When a robot's shoulder overruns its travel, a piece on the upper arm must meet the ends of a curved track in the turret and stop it.

Datum: the shoulder axis and the flat pad on the arm; angles from the arm's centreline, forward positive.
- Two bought buffers, 28 mm across and 30 mm long with M8 studs of 11 mm, sit on the part at 200 mm radius, 15 mm above the pad. Their striking faces are radial, at −22° and +40°.
- Load: 75 kN on either buffer, square to its face.
- The part travels in the track, which is free from 177 to 228 mm radius and whose floor is 32 mm above the pad.
- The pad is cast aluminium, solid for at least 42 mm below its face, and may be drilled and tapped.
- Wet surroundings. Must be replaceable after a crash.
- 300 a year.

The buffers fix the ends: each end face stands 30 mm behind its striking face, square to the push, with an M8 hole 13 mm deep. Between them the bar curves with the track, from about 182 to 222 mm radius, which leaves some 5 mm on each side. It is 28 mm high, 4 mm short of the track's floor.

Two 16 mm dowels take the push and three M12 screws hold the bar down, their heads sunk below its top. The dowel holes are 0.05 mm oversize, so a new bar slides on. For that the arm must lean some 45° forward from upright, where the bar lies outside the turret's hub and nothing stands over it; under the track's floor it has only 4 mm, and the dowels stand 21 mm out of the pad. The push passes 200 × (1 − cos 31°) = 29 mm beside the middle of the dowels and twists the bar, so one dowel bears about the whole 75 kN and may crush its seat in the aluminium. That needs a static test. The dowel itself sees 75 000 / 201 = 373 MPa of shear. That may cut through an unhardened ISO 2338 pin, so the dowels are through-hardened ones, which shear only at some 1000 MPa: ISO 8734, type A, 16 × 45.

C45 is milled from flat bar, then zinc plated.

The model, in OpenSCAD:

```openscad
// Shoulder stop bar.

$fn = 96;
ARC_STEPS = 48;  // facets in each arc of the outline
EPS = 0.5;  // how far a cut starts above the face

DOWEL_PLAY = 0.05;  // an oversize reamer, for a block that slides over two round dowels
SHOULDER_STOP_R = 200;
SHOULDER_STOP_TIPS = [-22, 40];  // degrees in front of the arm
SHOULDER_BUFFER = [28, 30];  // diameter, length

function polar(r, angle) = r * [cos(angle), sin(angle)];

// A taut outline round circles [u, v, r], anticlockwise; a negative radius hollows it.
function taut(circles) =
    let (
        n = len(circles),
        leave = [for (k = [0:n - 1])
            let (a = circles[k], b = circles[(k + 1) % n], d = b - a)
            atan2(d.y, d.x) - acos((a.z - b.z) / norm([d.x, d.y]))]
    )
    [for (k = [0:n - 1])
        let (
            c = circles[k],
            start = leave[(k + n - 1) % n],
            turn = leave[k] - start,
            sweep = turn - 360 * floor(turn / 360) - (c.z < 0 ? 360 : 0)
        )
        for (i = [0:ARC_STEPS])
            [c.x, c.y] + polar(c.z, start + sweep * i / ARC_STEPS)];

DRILL_POINT = tan(90 - 140 / 2);

// Screws: M12, heads sunk into the bar
SCREW_ANGLES = [-13, 0, 13];
SCREW_GRIP = 15;  // what they pass before their thread bites
SCREW_CLEARANCE = 13.5;
SCREW_COUNTERBORE = 20;

// Dowels: the bar slides over them
DOWEL_ANGLES = [-6.5, 6.5];
DOWEL_D = 16;
DOWEL_LENGTH = 45;
DOWEL_SUNK = 24;

// Buffer threads: M8
BUFFER_M = 8;
BUFFER_PITCH = 1.25;
BUFFER_TAP_DRILL = 6.8;
BUFFER_THREAD = 13;

// The point behind the shoulder's rear (0) or front (1) buffer. Each buffer's face is radial, and lands flat on the end of the track.
function buffer_seat(k, r, back = 0) =
    polar(r, SHOULDER_STOP_TIPS[k])
    + polar(SHOULDER_BUFFER[1] + back, SHOULDER_STOP_TIPS[k] + [90, -90][k]);

function bar_end(k, out) =
    let (p = buffer_seat(k, SHOULDER_STOP_R + out, 3)) [p.x, p.y, 3];

SHOULDER_BAR_OUTLINE = [
    bar_end(0, -17), bar_end(0, 17),
    [0, 0, SHOULDER_STOP_R + 22],
    bar_end(1, 17), bar_end(1, -17),
    [0, 0, 18 - SHOULDER_STOP_R]
];
SHOULDER_BAR_HEIGHT = 28;

// A drilled hole down from z = 0, with the drill's point below its depth.
module drill(d, depth) {
    rotate_extrude()
        polygon([[0, EPS], [d / 2, EPS], [d / 2, -depth], [0, -depth - d / 2 * DRILL_POINT]]);
}

// A reamed or tapped hole, over a deeper core hole.
module finished_hole(d, depth, core, deep) {
    union() {
        drill(core, deep);
        translate([0, 0, -depth]) cylinder(d = d, h = depth + EPS);
    }
}

module at_stop(angles) {
    middle = (SHOULDER_STOP_TIPS[0] + SHOULDER_STOP_TIPS[1]) / 2;
    for (a = angles)
        translate(polar(SHOULDER_STOP_R, middle + a)) children();
}

module screw_holes() {
    at_stop(SCREW_ANGLES) translate([0, 0, SCREW_GRIP]) {
        cylinder(d = SCREW_COUNTERBORE, h = SHOULDER_BAR_HEIGHT - SCREW_GRIP + EPS);
        drill(SCREW_CLEARANCE, SCREW_GRIP + 1);
    }
}

module dowel_sockets() {
    d = DOWEL_D + DOWEL_PLAY;
    depth = DOWEL_LENGTH - DOWEL_SUNK + 1;
    at_stop(DOWEL_ANGLES) rotate([180, 0, 0])
        finished_hole(d, depth, d - 0.2, depth + 1.5);
}

module buffer_holes() {
    for (k = [0, 1]) {
        seat = buffer_seat(k, SHOULDER_STOP_R);
        translate([seat.x, seat.y, SHOULDER_BUFFER[0] / 2 + 1])
            rotate([0, 90, SHOULDER_STOP_TIPS[k] + [-90, 90][k]])
                finished_hole(BUFFER_M, BUFFER_THREAD, BUFFER_TAP_DRILL, BUFFER_THREAD + 2 * BUFFER_PITCH);
    }
}

difference() {
    linear_extrude(SHOULDER_BAR_HEIGHT) polygon(taut(SHOULDER_BAR_OUTLINE));
    screw_holes();
    dowel_sockets();
    buffer_holes();
}
```
